This plate closes the top of a quadcopter's frame, tying four arms together and carrying an 85 x 44 mm flight controller on foam at its centre. Measured from that centre, the arms lie on the diagonals, 35 mm wide, each with threads for M2.5 at 35 mm out and at 63 mm out, 14 either side; at full thrust each pushes inward with up to 104 N. Payload posts pass the plate fore and aft, their inner faces at x = 49.5 and −53.5 and reaching 23 mm either side of the centreline; signal leads must come up at about (±6, ±36) and the control receiver's leads at about (36, −7), and an aerial with an M4 stud stands at (−16, −29). We need 150 a year, for dry outdoor use.

The load is in the plane of the plate, so a flat sheet serves: 1.6 mm FR4, drilled and routed, with no copper.

The outline follows the arms. Four lobes 35 mm wide reach 67 mm out, each with a small tab on its end, and hold three M2.5 screws in 2.7 mm holes. Between lobes the edge curves in to 42 mm from the centre. That lets the front payload posts pass with 0.8 mm to spare at their outer corners; a square plate would foul them.

Four slots 22 x 5 mm lie 36 mm from the centre, and the signal leads rise through the two at the sides, the control receiver's through the front one. Each lobe has a rounded triangular window between its three screws. A 14 mm square hatch opens the centre, and the aerial's stud has a 4.3 mm hole.

CAD program (FreeCAD, mm):

```python
"""Upper plate."""

import math

import FreeCAD as App
import Part
from FreeCAD import Vector

CLEAR = {2: 2.2, 2.5: 2.7, 3: 3.2, 4: 4.3}
BOARD_T = 1.6
LOBE_R, LOBE_HALF, WAIST = 67, 17.5, 42  # upper plate: reach and half width of a lobe, and the waist between two
LOBE_TAB = (3, 6)
LOBE_WINDOW = [(38, 0), (62, -12), (62, 12)]
UPPER_SLOT_Y, UPPER_SLOT = 36, (22, 5)
UPPER_HATCH = 14
AERIAL_AT = (-16, -29)
ARM_ANGLES = (-135, -45, 45, 135)  # rear right, front right, front left, rear left
ARM_SCREWS = [(63, 14), (63, -14), (35, 0)]  # x out along the arm, y across it


def turned(points, angle):
    c, s = math.cos(math.radians(angle)), math.sin(math.radians(angle))
    return [Vector(x * c - y * s, x * s + y * c, 0) for x, y in points]


def round_corners(shape, radius):
    """Fillet all the upright edges of a plate."""
    return shape.makeFillet(radius, [e for e in shape.Edges if e.BoundBox.ZLength > BOARD_T / 2])


def extruded(edges):
    return Part.Face(Part.Wire(edges)).extrude(Vector(0, 0, BOARD_T))


def upper_plate_blank():
    reach, half = LOBE_R + LOBE_TAB[0], LOBE_TAB[1] / 2
    lobe = [(LOBE_R, -LOBE_HALF), (LOBE_R, -half), (reach, -half), (reach, half), (LOBE_R, half), (LOBE_R, LOBE_HALF)]
    edges = []
    for a in ARM_ANGLES:
        edges += Part.makePolygon(turned(lobe, a)).Edges
        waist = turned([(WAIST, 0)], a + 45)[0]
        edges.append(Part.Arc(turned(lobe, a)[-1], waist, turned(lobe, a + 90)[0]).toShape())
    return round_corners(extruded(edges), 1)


def lobe_window():
    points = turned(LOBE_WINDOW, 0)
    return round_corners(extruded(Part.makePolygon(points + points[:1]).Edges), 2.5)


def upper_slot():
    x, r = UPPER_SLOT_Y, UPPER_SLOT[1] / 2
    y = UPPER_SLOT[0] / 2 - r
    return extruded([
        Part.LineSegment(Vector(x + r, -y, 0), Vector(x + r, y, 0)).toShape(),
        Part.Arc(Vector(x + r, y, 0), Vector(x, y + r, 0), Vector(x - r, y, 0)).toShape(),
        Part.LineSegment(Vector(x - r, y, 0), Vector(x - r, -y, 0)).toShape(),
        Part.Arc(Vector(x - r, -y, 0), Vector(x, -y - r, 0), Vector(x + r, -y, 0)).toShape(),
    ])


plate = upper_plate_blank()
window, slot = lobe_window(), upper_slot()
hatch = Part.makeBox(UPPER_HATCH, UPPER_HATCH, BOARD_T, Vector(-UPPER_HATCH / 2, -UPPER_HATCH / 2, 0))
cutters = [round_corners(hatch, 2)]
for i in range(4):
    cutters.append(window.rotated(Vector(0, 0, 0), Vector(0, 0, 1), 45 + 90 * i))
    cutters.append(slot.rotated(Vector(0, 0, 0), Vector(0, 0, 1), 90 * i))
for a in ARM_ANGLES:
    for p in turned(ARM_SCREWS, a):
        cutters.append(Part.makeCylinder(CLEAR[2.5] / 2, BOARD_T, p))
cutters.append(Part.makeCylinder(CLEAR[4] / 2, BOARD_T, Vector(*AERIAL_AT, 0)))

result = plate.cut(cutters)
Part.show(result)
```
